This is the body of a plotter's blade cartridge, which sets its own cutting depth; 20,000 a year. Origin: blade tip, on the axis; y rearward.

- Holder: a conical seat, 13 mm wide at z 16, 7 degrees a side, to z 29, notched behind for a 2 mm rib reaching y 9.3. A sensor above it, at z 32, looks forward at the rib, whose length tells the tool's kind.
- Lock lever: two wedges, x ±5.9 to ±9.1, press down at z 23 (y 1), falling 8 degrees forward.
- Blade: 2 x 22 mm. It swivels in a flanged bearing 5 x 2.5 at z 6 and a bearing 4 x 2 ending at z 21.5, and hangs on a 3 x 3 magnet at z 22. Thrust 3 N.
- Nose: 11 mm wide, slides up 3.4 mm; two legs, 2.6 wide at radius 3.8 to 5.05, go through to a plunger at z 26.2.
- Depth ring: two opposite lugs, radius up to 6.7, drop into ratchet notches near z 38. Ten depths, 0.1 mm apart, readable from the front.
- Cap: 17 mm wide, from z 41.5. Up to z 45 its rear half is cut back to radius 6.97, and is glued inside the body's rear wall, which centres it.

Everything here turns about one axis, so the shell is a body of revolution, moulded in ABS and parted where it is widest, at z = 29.5.

The bore steps down from below: 5.06, 4.06 and 3.06 mm. Magnet, upper bearing and lower bearing go in one after the other from the same end, with 0.03 mm all round for glue. The magnet bears on the closed end of its bore, which takes the blade's thrust.

The outside is the holder's cone, with the rib behind. Two slots at the sides have floors at the wedges' 8 degrees, so the lever pulls the cone down into its seat. Two slides form them.

The upper rim is a crown of 20 notches: two equal sets of ten, because the ring has two opposite lugs. From notch to notch the floors rise by 0.1 mm. At the front the wall ends at z = 40, below the cap, so one lug shows in the gap over ten scale marks.

The part in CadQuery (millimetres):

```python
"""Blade shell, drawn with the blade's tip at z = 106. Bearings and magnet go in from below, each against a shoulder; the blade's thrust presses the magnet on its own."""

import math
import cadquery as cq

DRAFT = 0.6
HOLDER_Z = (122, 135)
LEVER_Z = (128, 130.4)
SEAT_D = 13
SEAT_TAPER = 7
TOOL_RIB_Y = 9.3
TOOL_RIB_Z = (129, 143)
FORK_X, FORK_TIP_Y, FORK_TIP_T, FORK_WEDGE = (5.9, 9.1), 1, 1.35, 8  # the lever's two wedges, from the tool's axis
TOOL_TIP_Z = 106
NOSE_D = 11
BLADE_L = 22


def drafted(start, end, x0, x1, y0, y1):
    """A rectangular block from z = start to z = end that narrows on the way."""
    return (
        cq.Workplane("XY", origin=(0, 0, start))
        .moveTo((x0 + x1) / 2, (y0 + y1) / 2)
        .rect(abs(x1 - x0), abs(y1 - y0))
        .extrude(end - start, taper=DRAFT)
    )


def slope(degrees):
    return math.tan(math.radians(degrees))


SIDES = (-1, 1)


def seat_r(z):
    return SEAT_D / 2 + (z - HOLDER_Z[0]) * slope(SEAT_TAPER)


def fork_z(y):
    """The underside of the lever's wedges, and the ledges of the tool that they press on."""
    return LEVER_Z[1] - FORK_TIP_T - (FORK_TIP_Y - y) * slope(FORK_WEDGE)


CAP_D = 17
SLIT_Z = (146, 147.5)
SCALE_H = 3
DEPTHS = 10
DEPTH_STEP = 0.1
CROWN_R = (5.6, 6.95)
NOTCH_W = 1.55
NOTCH_FLAT = 0.3
NOTCH_H = (2, 1.4)
SPIGOT_D, SPIGOT_Z, SKIRT_Z, SHELL_FLOOR, SHELL_TOP, GLUE_GAP = 7.2, 112, 122.5, (126.3, 128), 151, 0.03
LOWER_SWIVEL, UPPER_SWIVEL, MAGNET_D, MAGNET_H = dict(race=3.2, outer=5, wide=2.5, flange=0.6), dict(race=2.6, outer=4, wide=2, flange=0), 3, 3
NOSE_LEG_W = 2.6
NOSE_LEG_Y = (3.8, 5.05)
NOTCH_TURN, MAGNET_Z = 180 / DEPTHS, TOOL_TIP_Z + BLADE_L
FIRST_NOTCH, NOTCH_Z, SWIVEL_TOP, POST_TOP = 180 + NOTCH_TURN / 2 + 5, SLIT_Z[0] - NOTCH_H[0], MAGNET_Z - 0.5, MAGNET_Z + MAGNET_H + 1.2
SHELL_PARTING = HOLDER_Z[1] + 0.5


def notch(angle, floor, mouth, reach):
    """A ratchet notch in a crown: a wall at that angle, a short floor, and a ramp behind it."""
    past = mouth + 0.2
    start = CROWN_R[0] - 0.5
    bound = cq.Workplane("XY", origin=(0, 0, floor - 1)).circle(reach).extrude(past - floor + 2)
    return (
        cq.Workplane("YZ", origin=(start, 0, 0))
        .polyline([(0, past), (0, floor), (-NOTCH_FLAT, floor), (-NOTCH_W, mouth), (-NOTCH_W, past)])
        .close()
        .extrude(CAP_D - start)
        .intersect(bound)
        .rotate((0, 0, 0), (0, 0, 1), angle)
    )


def shell_ledge(s):
    """A slot in the taper for one wedge of the lock lever."""
    start = FORK_X[0] - 0.1
    return (
        cq.Workplane("YZ", origin=(s * start, 0, 0))
        .polyline([(-7, fork_z(-7)), (7, fork_z(7)), (7, LEVER_Z[1] + 0.4), (-7, LEVER_Z[1] + 0.4)])
        .close()
        .extrude(s * (CAP_D - start))
    )


s, (inner, outer), wide = SPIGOT_D / 2, CROWN_R, seat_r(SHELL_PARTING)
a, b, m = (d / 2 + GLUE_GAP for d in (LOWER_SWIVEL["outer"], UPPER_SWIVEL["outer"], MAGNET_D))
(f0, f1), rib0, well, seats = SHELL_FLOOR, TOOL_RIB_Z[0], FORK_X[0] - 1.2, (SPIGOT_Z + LOWER_SWIVEL["wide"], SWIVEL_TOP - UPPER_SWIVEL["wide"])

shell = (
    cq.Workplane("XZ")
    .polyline([
        (a, SPIGOT_Z), (s - 0.18, SPIGOT_Z), (s, f0), (NOSE_D / 2 + 0.11, f0), (NOSE_D / 2 + 0.18, SKIRT_Z),
        (seat_r(SKIRT_Z), SKIRT_Z), (wide, SHELL_PARTING), (wide - 0.25, SHELL_TOP),
        (outer + 0.07, SHELL_TOP), (outer, SLIT_Z[0]), (inner, SLIT_Z[0]), (inner - 0.2, POST_TOP),
        (well + 0.08, POST_TOP), (well, f1), (m + 1.5, f1), (m + 1.4, POST_TOP), (0, POST_TOP),
        (0, MAGNET_Z + MAGNET_H), (m, MAGNET_Z + MAGNET_H), (m, MAGNET_Z + 0.5), (m + 0.1, SWIVEL_TOP),
        (b, SWIVEL_TOP), (b, seats[1]), (a - 0.15, seats[0] + 0.3), (a, seats[0]),
    ])
    .close()
    .revolve(360, (0, 0, 0), (0, 1, 0))
)

for end in TOOL_RIB_Z:  # the rib finds the holder's notch, and its length tells the tool's kind
    shell = shell.union(drafted(SHELL_PARTING, end, -1, 1, outer + 0.3, TOOL_RIB_Y))
rib_back = seat_r(rib0) - 0.05
for k in SIDES:
    shell = shell.cut(
        cq.Workplane("XZ", origin=(0, rib_back, 0))
        .polyline([(k * 0.3, rib0 - 0.1), (k * 1.1, rib0 - 0.1), (k * 1.1, rib0 + 1.4)])
        .close()
        .extrude(-(CAP_D - rib_back))
    )

shell = shell.cut(drafted(SHELL_TOP, SLIT_Z[0], -CAP_D, CAP_D, -CAP_D, -0.25))
for k in range(2 * DEPTHS):
    shell = shell.cut(notch(FIRST_NOTCH + k * NOTCH_TURN, NOTCH_Z + k % DEPTHS * DEPTH_STEP, SLIT_Z[0], outer - 0.03))

# the depth scale
shell = shell.cut(
    cq.Workplane("XY", origin=(0, 0, SLIT_Z[0]))
    .polarArray(wide, 180 + NOTCH_TURN / 2, NOTCH_TURN, DEPTHS, fill=False)
    .rect(0.6, 0.5)
    .extrude(-SCALE_H)
)

for k in SIDES:
    shell = shell.cut(
        drafted(POST_TOP, f0, -NOSE_LEG_W / 2 - 0.2, NOSE_LEG_W / 2 + 0.2, k * (s - 0.05), k * (NOSE_LEG_Y[1] + 0.18))
    )
for k in SIDES:
    shell = shell.cut(shell_ledge(k))

result = shell
```
